A pump shaft needs a steady bearing at its free end, in the hub of the fixed vanes. The hub is glass-filled nylon. Take its front face, toward the impeller, as zero.

The hub has a socket 14 mm deep, 20.0 mm across at its floor and 20.26 mm just below the face. An 18 mm opening in the floor lets water through. The steel shaft has a 6 mm journal from 13 mm behind the face to 4.5 mm ahead of it, where it steps up to 8 mm. The impeller turns 1 mm ahead of the face and has a 20 mm pocket round the shaft.

Speed is up to 9,400 rpm. The thrust is taken elsewhere; the steady side load is the rotor's weight, about 4 N. It runs in sea water, with no grease, and mustn't walk out of its socket. Quantity: 1,200 a year.

With only sea water to lubricate it, the bearing has to be a plastic that runs wet on steel. I turn it from acetal. The journal slides at 3 m/s, and 4 N over about 6 x 16 mm is only 0.04 MPa.

The bore is 6.1 mm, which leaves 0.1 mm for the water film. The outside follows the socket's taper and is 0.05 to 0.06 mm larger at the same depth, so it presses in along most of its length.

A press fit in plastic can relax. So a nose 11 mm across stands 3.3 mm out of the hub, inside the impeller's pocket. It ends 1.2 mm short of the shaft's step. If the bush creeps forward, the step stops it while nearly all of it is still in the socket.

CAD program (CadQuery, mm):

```python
"""Bush. z = 0 is the socket's floor and z runs toward the impeller, so the hub's front face lies at z = 14."""

import cadquery as cq

HUB_BORE = 20
BUSH_L, BUSH_TAPER, BUSH_NOSE, BUSH_NOSE_D = 14, 0.14, 3.3, 11  # the nose keeps the bush in, behind the shaft's shoulder
JOURNAL_D = 6


def bush_section():
    """The outside follows the draft of its seat; its knurl isn't drawn."""
    bore, r, nose, top = JOURNAL_D / 2 + 0.05, HUB_BORE / 2 + 0.04, BUSH_NOSE_D / 2, BUSH_L + BUSH_NOSE
    return [(bore, 0), (r - 0.5, 0), (r, 1.5), (r + BUSH_TAPER - 0.01, BUSH_L), (nose, BUSH_L), (nose, top), (bore + 0.3, top), (bore, top - 0.3)]


result = cq.Workplane("XZ").polyline(bush_section()).close().revolve(360, (0, 0, 0), (0, 1, 0))
```
